Each drone has four side-looking infrared lamps in its rim, so we need 800,000 holders a year. A holder keeps its lamp level and lets light out only through the rim; light scattered inside the cage looks like a hand to the receivers.

Measure from the rim's inner face and from the ledge below it. That face is curved to a radius of 45.8 mm, and the rim's wall is 1.2 mm thick. Its window is 4.6 mm wide, with its upper edge 3.5 mm above the ledge, and is open below. The lamp's axis lies 2.2 mm above the ledge. The lamp is 3 mm in diameter and 4.2 mm long, with a 3.8 mm flange at its back.

When the drone is closed, two prongs 0.8 mm wide come down 3 mm to each side of the middle, to 2.5 mm above the ledge. Their front faces stand 1.8 mm inside the rim, and they should lock the holder. It goes in from inside, by hand, with the lamp already fitted.

Light must be guided to the rim's outer face, so a hood 4.4 by 3.3 mm and 1.35 mm long enters the window, with 0.1 mm of play at each side. Its centre lies 0.45 mm below the lamp's axis, because the window's upper edge is low. A slot 1.9 mm high lets the beam out and is too low for the lamp to follow.

Behind the hood is a plate 7.6 mm wide and 1.4 mm thick. It rests on the ledge, and its two ears stand in front of the prongs, which stop it from backing out.

The lamp presses into a tube with a 2.85 mm bore, until its flange meets the tube's end. A countersink starts it straight.

A web closes the top of the bore at the plate's face. The bore reaches 1.43 mm above the lamp's axis, but the hood's top lies only 1.2 mm above it, so a bore that ran out through the face would leave an opening 1.5 mm wide and 0.2 mm high between plate and rim, and leak light into the cage. The bore therefore ends 0.4 mm short of the plate's face wherever it is more than 1 mm above the axis; the lamp's round tip clears that web by 0.1 mm.

Black PP stops the light and gives a little under the press fit. Tube, plate and hood all draw in one direction, so a two-plate injection mould parted at the plate's face forms them all.

The model, in build123d:

```python
"""Sensor shield. The black tube round a side emitter, its plate, and the hood that enters the rim's window; the plate's face is at z = 0, and +x points down."""

from build123d import *

DRAFT = 1
SHIELD_W = 7.6
SHIELD_D = 4.4
SHIELD_PLATE = 1.4
HOOD, HOOD_DROP, HOOD_SLOT_H = (4.4, 3.3, 1.35), 0.45, 1.9  # lines the window out to the rim's face, so that the beam lights none of the cage
EMITTER_D = 3
EMITTER_L = 4.2
SEAT_GRIP = 0.15
WEB_T, WEB_RISE = 0.4, 1  # closes the bore at the plate's face from that height above the axis, so that no light passes over the hood

hood_w, hood_h, hood_l = HOOD
bore = (EMITTER_D - SEAT_GRIP) / 2
with BuildPart() as shield:
    with BuildSketch():
        RectangleRounded(SHIELD_D, SHIELD_W, 0.4)
    extrude(amount=SHIELD_PLATE, taper=DRAFT)
    with BuildSketch(Plane.XY.offset(SHIELD_PLATE)):
        Circle(SHIELD_D / 2 - 0.04)
    extrude(amount=EMITTER_L + 0.2 - SHIELD_PLATE, taper=DRAFT / 2)
    with Locations((0, 0, EMITTER_L + 0.2)):
        CounterSinkHole(bore, EMITTER_D / 2 + 0.12, EMITTER_L + 0.2, counter_sink_angle=60)
    with Locations((-WEB_RISE, 0, 0)):
        Box(bore - WEB_RISE + 0.1, 2 * bore, WEB_T, align=(Align.MAX, Align.CENTER, Align.MIN))
    with BuildSketch():
        with Locations((HOOD_DROP, 0)):
            RectangleRounded(hood_h, hood_w, 0.4)
    extrude(amount=-hood_l, taper=DRAFT)
    with BuildSketch():
        with Locations((HOOD_DROP, 0)):
            RectangleRounded(HOOD_SLOT_H, 2 * bore - 0.1, 0.6)
    extrude(amount=-hood_l, mode=Mode.SUBTRACT)

result = shield.part
```
